- Keep spray and slurry off the drive and electronics on a saw's carriage.
- Datum: rear edge of the carriage's two side plates, at shelf height. The plates are 15 mm thick and 580 mm apart over their outsides. The shelf is 20 mm thick, flush with them at the rear, and reaches 440 mm forward.
- Their top edge rises 335 mm at the rear, runs level for 390 mm forward, then falls to 240 mm at 780 mm forward. The upper rear corner is rounded to a radius of 6 mm.
- A servo motor inside reaches 290 mm up.
- A drag chain rises through the sloping part, 163 to 251 mm right of the middle and from 426 mm forward to the front. Its moving bracket comes in to 125 mm right.
- The inside must stay accessible for service.
- Needed: 25 a year.

The side plates already give the profile, so the cover is one sheet laid over them: down the back, level across the top and sloping to the front. The slope of about 14 degrees lets water run off. Above the motor 45 mm stay free. If the back ended level with the top of the shelf, water that runs down it could creep in there. It therefore reaches 15 mm lower and laps the shelf's edge.

2 mm stainless 304 needs no paint that slurry could wear off. The blank is laser-cut and takes two folds, one square and one shallow, which also stiffen it.

The chain needs an opening that does not trap it when the hood is lifted. The notch is therefore open to the front and the right edge. It starts 115 mm right of the middle, 10 mm clear of the moving bracket, and ends about 21 mm behind the chain. Some spray can enter there. Water from the level top must not: the notch's rear edge lies 35 mm behind the shelf's front edge, and what ran over it would drip onto the shelf beside the drive. A strip of the same sheet, 10 mm high, therefore stands along the notch's rear and left edges, and leads this water off to the right or down the slope. It is bent round the corner and welded along its whole foot, and the weld is pickled so that it does not rust. The strip is square to the slope, so its top leans forward and stays 19 mm clear of the chain.

Three M5 screws on each side go down into the side plates, all on the level part. They lie 3 m above the floor, so the hood is taken off from a platform.

The part in CadQuery (millimetres):

```python
"""Carriage hood. The Z chain rises through its notch.

x is 0 in the middle of the carriage, y runs to the rear and z up. The brief's datum lies at y = 1480, z = 2650.
"""

import math
import cadquery as cq

RACK_PAD = (30, 20)
SKIN = 2
SKIN_BEND = 3
GUIDE_30_TOP = 45  # HGR30 with HGH30CA
SHELL_TOP = 2565
CARRIAGE_HALF = 290
CARRIAGE_SIDE = 15
CARRIAGE_PLATE = 20
CARRIAGE_HORN = 2890
SHELF_Z, SHELF_ENDS, CARRIAGE_ROOF = SHELL_TOP + RACK_PAD[1] + GUIDE_30_TOP, (1040, 1480), (1090, 2985)
EAR_LEG = (125, 168)
CAP_BACK = 690
BACK_LAP, WATER_STRIP = 15, 10  # how far the back laps the shelf's edge, and the height of the strip along the notch
CLEARANCE = {3: 3.4, 5: 5.5, 6: 6.6, 8: 9, 10: 11, 12: 13.5, 16: 17.5}

CARRIAGE_HOOD_SCREWS = [(x, y) for x in (CARRIAGE_SIDE / 2 - CARRIAGE_HALF, CARRIAGE_HALF - CARRIAGE_SIDE / 2) for y in (1130, 1280, 1430)]

# The folded sheet's section in y and z, from the foot of the back to the horn
back_foot = SHELF_Z + CARRIAGE_PLATE - BACK_LAP
inside = [(SHELF_ENDS[1], back_foot), (SHELF_ENDS[1], CARRIAGE_ROOF[1]), CARRIAGE_ROOF, (CAP_BACK + 10, CARRIAGE_HORN)]
pitch = math.atan2(inside[2][1] - inside[3][1], inside[2][0] - inside[3][0])
ridge = (inside[2][0] - SKIN * math.tan(pitch / 2), inside[2][1] + SKIN)
horn = (inside[3][0] - SKIN * math.sin(pitch), inside[3][1] + SKIN * math.cos(pitch))
outside = [(SHELF_ENDS[1] + SKIN, back_foot), (SHELF_ENDS[1] + SKIN, CARRIAGE_ROOF[1] + SKIN), ridge, horn]

hood = cq.Workplane("YZ").polyline(outside + inside[::-1]).close().extrude(CARRIAGE_HALF, both=True)
for corners, radius in ((outside, SKIN_BEND + SKIN), (inside, SKIN_BEND)):
    for y, z in corners[1:-1]:
        hood = hood.edges(cq.selectors.NearestToPointSelector((0, y, z))).fillet(radius)

slope = cq.Plane(origin=(0, *horn), xDir=(1, 0, 0), normal=(0, -math.sin(pitch), math.cos(pitch)))
left, rear = EAR_LEG[0] - 10, math.dist(ridge, horn) - 15


def notch_outline(x0, x1, y0, y1, radius):
    """A rectangle on the slope with its rear left corner rounded."""
    return (
        cq.Workplane(slope)
        .moveTo(x0, y0)
        .lineTo(x1, y0)
        .lineTo(x1, y1)
        .lineTo(x0 + radius, y1)
        .radiusArc((x0, y1 - radius), -radius)
        .close()
    )


# The notch is cut through this block too, and leaves the strip along its rear and left edges
block = notch_outline(left - SKIN, CARRIAGE_HALF, 0, rear + SKIN, 10 + SKIN).extrude(WATER_STRIP)
notch = notch_outline(left, CARRIAGE_HALF + 20, -20, rear, 10).extrude(WATER_STRIP + SKIN, both=True)
hood = hood.union(block).cut(notch)

screw_holes = (
    cq.Workplane("XY", origin=(0, 0, CARRIAGE_ROOF[1] + SKIN))
    .pushPoints(CARRIAGE_HOOD_SCREWS)
    .circle(CLEARANCE[5] / 2)
    .extrude(-SKIN)
)
result = hood.cut(screw_holes)
```
